Between the lamp and the entrance slit of a spectrophotometer stands a plano-convex lens, 18 mm across and 2 mm thick at its edge, and this part holds it while closing the front of the lamp's cover. Take the floor point under the lens as datum, with y toward the lamp: the lens axis is 51 mm up, its flat face at y -1, and the cover's open end at y +1, 96 mm wide, 78 mm high and centred 15 mm to the right. M4 floor threads lie at y -14, 20 mm left and 50 mm right of the lens; the lamp gives off 10 W, and the yearly need is 3,000.

Since the lens holder stands right at the cover's mouth, one plate does both jobs. It is 2 mm steel, 96 mm wide and 78 mm high like the cover, with a 22 mm foot turned away from the lamp, where a screwdriver reaches the screws with the cover on. It is laser cut, bent once, counterbored for the lens and blackened.

The lens needs a seat that sets its height and depth without a separate ring. A counterbore 18.1 mm across and 1 mm deep, cut from the slit's side, leaves a 1 mm ledge round a 12 mm opening. The flat face lies on that ledge, about 3 mm wide all round, and is glued. The opening also limits the beam, so light from the lamp goes through this plate only by way of the lens. Some stray light still leaves round its edge, by the 1 mm gap to the cover.

CAD program (OpenSCAD, mm):

```openscad
// Condenser bracket.

$fn = 96;

eps = 0.01;

M4_CLEAR = 4.5;
THICK = 2;
BEAM_Z = 65;
LAMP_X = 115;
CONDENSER_D = 18;
CONDENSER_SEAT = 1;
HOOD_X = 130;
HOOD_W = 96;
HOOD_Z = 92;
BASE_Z = 14;
CONDENSER_SCREWS = [for (x = [-20, 50]) [x, -14]];

seat = true;

// Points on an arc about c, from angle a0 to a1.
function arc(c, r, a0, a1, n = $fn / 4) =
    [for (i = [0 : n]) let (a = a0 + (a1 - a0) * i / n) c + r * [cos(a), sin(a)]];

// A strip along x, bent once: its outer corner on the x axis, foot toward -y and leg up z.
module angle(width, foot, leg, t = THICK) {
    bend = [-2 * t, 2 * t];
    rotate([90, 0, 90])
        linear_extrude(width, center = true)
            polygon(concat(
                [[-foot, 0]],
                arc(bend, 2 * t, -90, 0),
                [[0, leg], [-t, leg]],
                arc(bend, t, 0, -90),
                [[-foot, t]]
            ));
}

difference() {
    translate([HOOD_X - LAMP_X, 0, 0])
        angle(HOOD_W, 22, HOOD_Z - BASE_Z);

    for (p = CONDENSER_SCREWS)
        translate([p.x, p.y, -eps])
            cylinder(d = M4_CLEAR, h = THICK + 2 * eps);

    translate([0, 0, BEAM_Z - BASE_Z])
        rotate([-90, 0, 0]) {
            translate([0, 0, -THICK - eps])
                cylinder(r = 6, h = THICK + 2 * eps);
            if (seat)
                translate([0, 0, -THICK - eps])
                    cylinder(d = CONDENSER_D + 0.1, h = CONDENSER_SEAT + eps);
        }
}
```
